This piece closes the outer end of a wheel hub and keeps the hub on its motor shaft.

From the floor of the hub's end recess, outward positive:
- The recess is 116.4 mm across and 8 mm deep.
- In the middle is the 32 mm shaft bore. The shaft ends at -4 mm and has an M12 thread; its bolt head is 18 mm across flats and is tightened to about 40 kN.
- Two M8 threads in the floor sit opposite each other on a 72 mm circle.

Side force on the wheel reaches 2.2 kN. Wet concrete and a pressure washer are daily company. The machine has four, so 600 a year.

Because the shaft stops 4 mm below the recess floor, a disc lying on that floor can pull the hub hard against the shaft's shoulder. So the cap is a working washer first and a cover second.

It is S235 plate, laser cut, zinc plated all over and then powder coated. Masked from the powder are the whole underside, a 24 mm circle round the centre hole and a 16 mm circle round each M8 screw's hole. Diameter is 116 mm, 0.4 mm less than the recess. The centre hole is 13.5 mm for the M12 bolt, and two 9 mm holes on the 72 mm circle take the M8 screws.

The bolt's pull crosses the open 32 mm bore, so thickness matters there. At 10 mm, shear round the head is 40,000 / (π x 18 x 10) = 71 N/mm². Bending at the hole's edge is higher and may pass yield at full preload, so the bolt's torque remains to be tested. The side force of 2.2 kN is small beside that preload.

The masks are there for that preload. A cap that is powder coated all over has about 0.08 mm of coat under the bolt's head and as much again under the disc. The bolt, with 24 mm of working length, stretches only 40,000 x 24 / (210,000 x 84) = 0.05 mm, so as the coat creeps the pull fades and the hub can work loose. Masked, these faces carry only the zinc, about 0.01 mm thick, which keeps rust off them. The M8 screws' heads, 13 mm across, sit on zinc for the same reason.

The cap stands 2 mm proud of the hub.

The model, in CadQuery:

```python
"""Hub cap. Zinc plated all over, then powder coated; masked: the underside, 24 round the centre hole, 16 round each screw hole."""

import cadquery as cq

CAP_D = 116
CAP_T = 10
CAP_PCD = 72

cap = (
    cq.Workplane("XY")
    .circle(CAP_D / 2)
    .circle(13.5 / 2)
    .extrude(CAP_T)
    .faces(">Z")
    .workplane()
    .polarArray(CAP_PCD / 2, 90, 360, 2)
    .hole(9)
)

result = cap
```
